Where a pulse-jet fogger's barrel leaves its casing, one part must tie the tubes together and let cooling air in. All are on one axis: an outlet tube 57 mm across begins in it, flush with its back, and runs forward; behind it end two jackets, 84 and 118 mm outside with 1 mm walls; in front begins a guard with a ring about 85 mm across. Air has to enter between the jackets. The casing offers M4 threads on a 64 mm radius at 30°, −30° and −90°, and the tab of a strap eye beside them leaves 70 mm of radius free. A 200 N lean on the barrel 380 mm ahead bends the joint with 76 N m. The engine inside reaches 700 °C. Yearly need: 50.

Every neighbour is a thin tube that ends here, so a flat ring can close, space and join them all. I cut it by laser from 4 mm stainless 304, which can be welded to the tubes and stands the heat.

The bore is 57.2 mm, a close fit for welding the outlet tube. Air has a 16 mm wide gap between the jackets. Twelve 14 mm holes on a 50 mm radius fill its width with 1 mm to spare on each side, and also stay clear of the guard's ring. Together they open 1,850 mm², and about 12 mm of metal remains between neighbours to carry the bending.

The holes are turned by 15°, which puts each screw midway between two of them. An outside diameter of 138 mm leaves 2.75 mm beyond the 4.5 mm screw holes and stays 1 mm inside the free radius.

The model, in FreeCAD:

```python
"""Air flange."""

import math
import FreeCAD as App
import Part
from FreeCAD import Vector

CLEAR = {3: 3.4, 4: 4.5, 5: 5.5, 6: 6.6, 8: 8.5, 10: 10.5}  # clearance holes
FLANGE_D = 138
FLANGE_T = 4
AIR_HOLES = 12
AIR_HOLE_D = 14
AIR_HOLE_R = 50
FLANGE_SCREW_R, FLANGE_SCREW_ANGLES = 64, (30, -30, -90)
OUTLET_D = 57


def polar(r, degrees):
    return r * math.cos(math.radians(degrees)), r * math.sin(math.radians(degrees))


def holes(d, points):
    """Cylinders that cut holes through the flange."""
    return [Part.makeCylinder(d / 2, FLANGE_T + 2, Vector(x, y, -1)) for x, y in points]


flange = Part.makeCylinder(FLANGE_D / 2, FLANGE_T)
cutters = holes(OUTLET_D + 0.2, [(0, 0)])
cutters += holes(AIR_HOLE_D, [polar(AIR_HOLE_R, (i + 0.5) * 360 / AIR_HOLES) for i in range(AIR_HOLES)])
cutters += holes(CLEAR[4], [polar(FLANGE_SCREW_R, a) for a in FLANGE_SCREW_ANGLES])
flange = flange.cut(cutters)

result = flange
Part.show(result)
```
